A driverless car carrier is hoisted by four swivel rings, and this part anchors one ring to the chassis. The ring has an M20 thread 36 mm long and passes through a 6 mm deck frame first. Its axis stands 30 mm inward from the inner face of a 10 mm steel side beam. The beam's top edge is 15 mm below the underside of the deck frame, and the part must reach up to that frame. An opening through which drive units are hoisted begins 75 mm from the beam's face. If only two rings take the 2,600 kg carrier, each pulls upward with 13 kN. The hall is dry; 400 are needed a year.

The pull of 13 kN acts 30 mm from the beam, so the part needs depth of thread and a tall joint more than a clever shape. A piece of S355 flat bar, sawn to 60 × 50 × 80 mm, gives both with one cut. The 60 mm side points inward and puts the thread in the middle, with 15 mm of steel beside it at the thinnest place. It also stays 15 mm clear of the hoisting opening.

The top meets the deck frame, so 65 mm of the height lies against the beam for welding. After the frame's 6 mm, 30 mm of the ring's thread is left, or 1.5 diameters. The hole is tapped 36 mm deep with a deeper core, so the ring seats before its thread bottoms. Tapping follows welding, so that heat doesn't distort the thread.

The part in build123d (millimetres):

```python
"""Eye block."""

from build123d import *

UP = (0, 0, 1)
RIGHT = (1, 0, 0)
AFT = (0, 1, 0)
PITCH = {3: 0.5, 4: 0.7, 5: 0.8, 6: 1, 8: 1.25, 10: 1.5, 12: 1.75, 16: 2, 20: 2.5}  # ISO 261
EYE_BLOCK = (60, 50, 80)
HIGH = (Align.CENTER, Align.CENTER, Align.MAX)


def at(x, y, z, way=UP, across=None):
    """A place whose z axis points along way."""
    return Location(Plane((x, y, z), x_dir=across or (AFT if abs(way[0]) == 1 else RIGHT), z_dir=way))


def drill(d, depth, places):
    """Holes into the faces that the places stand on."""
    with Locations(*places):
        Cylinder(d / 2, depth, align=HIGH, mode=Mode.SUBTRACT)


def tap(d, depth, places):
    """Blind threads, each with its core hole three pitches deeper."""
    drill(d, depth, places)
    drill(round(d - PITCH[d] + 0.01, 1), depth + 3 * PITCH[d], places)


with BuildPart() as bar:
    Box(*EYE_BLOCK, align=HIGH)
    tap(20, 36, [at(0, 0, 0)])

result = bar.part
```
